To change an abrasive belt, the operator lifts a handle that swings the sprung idler arm by 7°, then latches it. This lever joins handle, latch and arm. Datum: the arm's pivot, x along the lever, y up. The arm's side face is at x = -40, with its top at y = 22; a 28 mm spring presses on the same face at y = -69. Two M6 screws come through it at y = ±15 and reach out 15 mm. At rest the handle, with an M10 stud, belongs at (-186, -16); the hand holds its ball, 85 mm behind the lever. The latch is a spring plunger with an M12 x 1.5 thread 20 mm long and a 4 mm ring under its head. It belongs at (-141, -16) and drops into a plate 2.4 mm in front of the lever. A screw head, 11.5 mm over its corners, stands in the way at (-81, -32.5). Below the lever stands the spring's fixed block, from x = -132 to -107, with its top at y = -51. While the belt runs, the lever's end also swings 8° down. The hand force is 90 N. Twenty a year.

The screw head decides the shape. When the lever's end swings 8° down, a straight bar between arm and handle would hit it. I arch the underside up to y = -13 over the screw, which still leaves about 2 mm at the bottom of the swing. The end beyond the arch then passes 3 mm over the spring's block.

Strength is easy. Over the arch the lever is about 22 mm deep, and 90 N at 90 mm gives 8 N m, or less than 7 MPa. The hand also pulls 92 mm behind the middle of the plate, which twists the lever with another 8 N m, or about 7 MPa in shear. Together that is under 15 MPa, and 6061-T6 yields at about 240.

The thickness comes from the threads. The M6 screws enter the end edge, and 15 mm plate leaves 4.5 mm on each side of them. It also suits the plunger: 20 mm of thread less the 4 mm ring comes out 1 mm in front, clear of the plate.

The root is 44 mm high and level with the arm's top, so the two screws draw it against a broad face. It is laser-cut from 6061-T6 with 1 mm to spare at the root, whose face is milled square, then drilled and tapped. Left as cut, an edge 0.2 mm out of square over the thickness would lean the plunger against the plate.

The model, in CadQuery:

```python
"""Release lever. The origin is on the arm's pivot, in the face next to the latch's plate, and z points to that plate. It arches over the screw head."""

import cadquery as cq

ARM_FRONT = 40
ARM_TOP = 22
RELEASE_T = 15
RELEASE_SCREWS = (-15, 15)
RELEASE_AT = (-186, -16)
LATCH_AT = (-141, -16)
LATCH = dict(d=12, pin=6, travel=6, thread=20, across=14, collar=7, knob=25)
PITCH = {3: 0.5, 4: 0.7, 5: 0.8, 6: 1, 8: 1.25, 10: 1.5, 12: 1.75, 16: 2}
TAP_DRILL = {3: 2.5, 4: 3.3, 5: 4.2, 6: 5, 8: 6.8, 10: 8.5, 12: 10.2}


def tap(point, d, depth):
    """Blind threads, with the tap drill three pitches deeper."""
    drill = TAP_DRILL[d]
    bottom = depth + 3 * PITCH[d]
    return (
        cq.Workplane("XY", origin=point)
        .polyline([(0, 0), (0, d / 2), (-depth, d / 2), (-depth, drill / 2),
                   (-bottom, drill / 2), (-bottom - 0.3 * drill, 0)])
        .close()
        .revolve(360, (0, 0), (1, 0))
    )


x, y = RELEASE_AT
lever = (
    cq.Workplane("XY")
    .polyline([(-ARM_FRONT, -ARM_TOP), (-ARM_FRONT, ARM_TOP), (-66, ARM_TOP), (-125, y + 13), (x - 14, y + 13), (x - 14, y - 13), (-125, y - 13),
               (-96, -13), (-72, -13), (-63, -ARM_TOP)])
    .close()
    .extrude(-RELEASE_T)
    .edges("|Z")
    .fillet(3)
)
lever = lever.pushPoints([RELEASE_AT]).hole(10)
lever = lever.pushPoints([LATCH_AT]).hole(LATCH["d"])  # M12 x 1.5 for the index plunger
for row in RELEASE_SCREWS:
    lever = lever.cut(tap((-ARM_FRONT, row, -RELEASE_T / 2), 6, 17))

result = lever
```
